The flexible gear of a harmonic drive carries up to 332 N m from its teeth to a fixed flange while an oval bearing at 3,500 rpm springs it 0.36 mm out and in over the balls, for 8,000 hours in grease. Heights are from the fixed flange, which is open inside 88 mm and has twelve M4 bolts on a 102 mm circle; midway between them at 90°, four M3 screws hold the gear to the ring above, their heads and washers in flange pockets over 3.6 mm deep. A 110 mm bearing ring starts at 3 mm, with a 95 mm centring seat 1.3 mm deep, and a rotating ring with a 64.2 mm bore starts at 4.8 mm, through which the gear is fitted. The mating gear has 162 internal teeth, 63.36 mm at the tips and 64.7 mm at the roots, from 20.7 to 33.7 mm; the oval bearing is 61.341 mm outside when round, 9 mm wide and centred at 28.9 mm, and the need is 5,000 a year.

Two teeth fewer than the mate give 160, at module 0.4. Over 3 billion bending cycles call for tempered 42CrMo4, forged, turned thin, hobbed and peened.

The shape is a hat. Its brim takes the torque out at the 102 mm circle, and a 0.3 mm diaphragm and tube let the mouth breathe. Peak torque shears the tube by 332,000/(2π × 30.8² × 0.3) = 186 MPa; a thicker wall would bend harder. The knee has radii of 1.5 and 1.8 mm.

Under the teeth the rim is 0.53 mm. The tips are ground to 63.7 mm, which passes the 64.2 mm bore and enters the mate by 0.53 mm at the lobes. The sprung tube is a cone, so the teeth thin toward both ends by 0.35° a flank.

The mouth is ground to 61.34 mm and matched to its bearing. A ground pilot, 1.2 mm high with 0.005 mm of play, centres the brim.

The part in FreeCAD (millimetres):

```python
"""Flexspline. Drawn round, as it is made; the wave generator springs its mouth oval."""

import math
import FreeCAD as App
import Part
from FreeCAD import Vector

EDGE = 0.3
HOLE_EDGE = 0.2
WHEEL_R = 0.2
M3_CLEAR = 3.4
M4_CLEAR = 4.5
UNIT_D = 110
OUTER_CIRCLE, OUTER_HOLES = 102, 12
RETAINERS = 4
OUTER_HOLE_START = 180 / OUTER_HOLES
FLEX_TEETH = 160
MODULE, PRESSURE_ANGLE = 0.4, 25
SHIFT, THINNING, TOOTH_ROOT_R = -0.75, 0.12, 0.12
TAPER_Z, TOOTH_TAPER = 25.5, 0.35  # degrees a flank
FLEX_TIP_D = 63.7
FLEX_ROOT_D = MODULE * (FLEX_TEETH - 2.5 + 2 * SHIFT)
FLEX_BLANK_D = MODULE * (FLEX_TEETH + 2 + 2 * SHIFT)  # hobbed to full height, then ground back to stub teeth
BRIM_T = 3
BRIM_BORE = 88
PILOT_D, PILOT_H, PILOT_PLAY = 95, 1.2, 0.005  # centres the brim in the outer ring; both are ground, and matched
DIAPHRAGM_Z = BRIM_T + PILOT_H
FLEX_H = 33.5
FLEX_BORE = 61.34  # ground, and matched to its flexible bearing from 0 to 0.004 tight
TUBE_WALL, DIAPHRAGM_T = 0.3, 0.3  # the wave bends the knee by 225 MPa each way
KNEE_R, BRIM_FILLET = 1.5, 1
BAND_W, BAND_RAMP = 11, 2.5  # tooth band and its run into the tube
BAND_Z = FLEX_H - BAND_W
RAMP_Z = BAND_Z - BAND_RAMP
MOUTH_EDGE = 0.2
CREST_Z, HEEL_RELIEF, MOUTH_RELIEF = 29, 0.2, 0.08  # from over the balls the tips taper both ways
ORIGIN, AXIS = Vector(0, 0, 0), Vector(0, 0, 1)


def turned(*corners):
    """A solid turned about z from (radius, height) corners, each with an optional "fillet" or "chamfer" and its size."""
    points = [Vector(corner[0], 0, corner[1]) for corner in corners]
    bends = []
    for i, corner in enumerate(corners):
        point = points[i]
        if len(corner) == 2:
            bends.append((point, point, None))
            continue
        kind, size = corner[2:]
        back = (points[i - 1] - point).normalize()
        ahead = (points[(i + 1) % len(points)] - point).normalize()
        if kind == "chamfer":
            start, end = point + back * size, point + ahead * size
            bend = Part.makeLine(start, end)
        else:
            half = back.getAngle(ahead) / 2
            start, end = point + back * (size / math.tan(half)), point + ahead * (size / math.tan(half))
            middle = point + (back + ahead).normalize() * (size / math.sin(half) - size)
            bend = Part.Arc(start, middle, end).toShape()
        bends.append((start, end, bend))
    edges = []
    for i, (start, end, bend) in enumerate(bends):
        edges.append(Part.makeLine(bends[i - 1][1], start))
        if bend:
            edges.append(bend)
    return Part.Face(Part.Wire(edges)).revolve(ORIGIN, AXIS, 360)


def hole_tool(diameter, depth):
    """What a through hole takes away, up from z = 0, with both its ends chamfered."""
    r = diameter / 2
    return turned((0, 0), (r + HOLE_EDGE, 0), (r, HOLE_EDGE), (r, depth - HOLE_EDGE), (r + HOLE_EDGE, depth), (0, depth))


def flex_half_gap(radius, z):
    """Half the angle of the flexspline's tooth space at this radius and height."""
    involute = lambda a: math.tan(a) - a
    alpha, pitch_r = math.radians(PRESSURE_ANGLE), MODULE * FLEX_TEETH / 2
    thinning = THINNING + 2 * abs(z - TAPER_Z) * math.tan(math.radians(TOOTH_TAPER))
    thickness = MODULE * (math.pi / 2 + 2 * SHIFT * math.tan(alpha)) - thinning
    half_tooth = thickness / (2 * pitch_r) + involute(alpha) - involute(math.acos(pitch_r * math.cos(alpha) / radius))
    return 180 / FLEX_TEETH - math.degrees(half_tooth)


def flex_tooth_space():
    """One space of the flexspline, about +x: it widens evenly toward the ramp's foot and toward the mouth."""
    radii = FLEX_ROOT_D / 2, (FLEX_ROOT_D + FLEX_BLANK_D) / 4, FLEX_BLANK_D / 2
    sections = []
    for z in (RAMP_Z, TAPER_Z, FLEX_H):
        flank = []
        for r in radii:
            angle = math.radians(flex_half_gap(r, z))
            flank.append(Vector(r * math.cos(angle), r * math.sin(angle), z))
        circle = Part.Circle(*flank)
        # the root fillet touches the straight root and the outside of the flank's circle
        x = flank[0].x + TOOTH_ROOT_R
        y = circle.Center.y - math.sqrt((circle.Radius + TOOTH_ROOT_R) ** 2 - (x - circle.Center.x) ** 2)
        centre = Vector(x, y, z)
        to_root = Vector(-1, 0, 0)
        to_flank = (circle.Center - centre).normalize()
        root = centre + to_root * TOOTH_ROOT_R
        middle = centre + (to_root + to_flank).normalize() * TOOTH_ROOT_R
        foot = centre + to_flank * TOOTH_ROOT_R
        left = [root, middle, foot, flank[1], flank[2]]
        right = [Vector(p.x, -p.y, p.z) for p in left]
        sections.append(Part.Wire([
            Part.Arc(left[0], left[1], left[2]).toShape(),
            Part.Arc(left[2], left[3], left[4]).toShape(),
            Part.makeLine(left[4], right[4]),
            Part.Arc(right[4], right[3], right[2]).toShape(),
            Part.Arc(right[2], right[1], right[0]).toShape(),
            Part.makeLine(right[0], left[0]),
        ]))
    return Part.makeLoft(sections, True, True)


bore, tube, tip = FLEX_BORE / 2, FLEX_BORE / 2 + TUBE_WALL, FLEX_TIP_D / 2
pilot, under = (PILOT_D - PILOT_PLAY) / 2, DIAPHRAGM_Z - DIAPHRAGM_T
part = turned(
    (BRIM_BORE / 2, 0, "chamfer", EDGE),
    (UNIT_D / 2, 0, "chamfer", EDGE),
    (UNIT_D / 2, BRIM_T, "chamfer", EDGE),
    (pilot, BRIM_T, "fillet", WHEEL_R),
    (pilot, DIAPHRAGM_Z, "chamfer", EDGE),
    (tube, DIAPHRAGM_Z, "fillet", KNEE_R),
    (tube, RAMP_Z),
    (tip - HEEL_RELIEF, BAND_Z),
    (tip, CREST_Z),
    (tip - MOUTH_RELIEF, FLEX_H, "chamfer", EDGE),
    (bore, FLEX_H, "chamfer", MOUTH_EDGE),
    (bore, under, "fillet", KNEE_R + TUBE_WALL),
    (BRIM_BORE / 2, under, "fillet", BRIM_FILLET),
)

space = flex_tooth_space()
part = part.cut([space.rotated(ORIGIN, AXIS, i * 360 / FLEX_TEETH) for i in range(FLEX_TEETH)])

holes = []
for diameter, count, start in ((M4_CLEAR, OUTER_HOLES, OUTER_HOLE_START), (M3_CLEAR, RETAINERS, 0)):
    hole = hole_tool(diameter, BRIM_T).translated(Vector(OUTER_CIRCLE / 2, 0, 0))
    holes += [hole.rotated(ORIGIN, AXIS, start + i * 360 / count) for i in range(count)]
part = part.cut(holes)

result = part
Part.show(result)
```
